A robot's spring balancer ends in a flat steel plate with a Ø120 hole in its middle, and this part keeps cardboard dust out of that hole. Round it, on a Ø150 circle, the plate has six M6 threads, which also take a jack whenever the springs must be pushed back, so the part has to come off and go on again easily. Nothing inside reaches past the plate's outer face, no load acts but knocks, and the yearly need is 1,500.

A light, removable lid with a good outside is wanted 1,500 times a year. Die casting in aluminium gives it in one shot, and only the screw holes are drilled before painting.

The cap is Ø168, so its 4 mm flange covers the jack's threads on Ø150, and six M6 screws in 6.6 mm holes use them. Inside the flange it rises to a crown 20 mm high. The wall is 3 mm at the crown and 3 to 3.7 mm on the slope, and the dished form makes it stiffer against knocks than a flat disc of that thickness. Inside and outside slope the same way, so the casting leaves the die freely, and the corners are rounded for the metal's flow. The hollow starts at about Ø134, wider than the plate's hole, so the flange bears on solid plate all round.

The model, in CadQuery:

```python
"""Rear cap."""

import cadquery as cq

CLEAR = 6.6
GRIP = 4
BOLT_CIRCLE = 150
REAR_CAP = (168, 20)

d, high = REAR_CAP

cap = (
    cq.Workplane("XZ")
    .polyline([
        (0, high), (46, high), (66, GRIP), (d / 2 - 0.3, GRIP), (d / 2, 0),
        (65, 0), (45, high - 3), (0, high - 3),
    ])
    .close()
    .revolve(360, (0, 0, 0), (0, 1, 0))
)

# radius of each rounded edge, and its fillet
for edge_r, fillet_r in ((46, 14), (66, 3), (d / 2 - 0.3, 1), (65, 5), (45, 11)):
    cap = (
        cap.edges("%CIRCLE")
        .filter(lambda e: abs(e.radius() - edge_r) < 0.01)
        .fillet(fillet_r)
    )

screw_holes = (
    cq.Workplane("XY", origin=(0, 0, -1))
    .polarArray(BOLT_CIRCLE / 2, 0, 360, 6)
    .circle(CLEAR / 2)
    .extrude(GRIP + 2)
)

result = cap.cut(screw_holes)
```
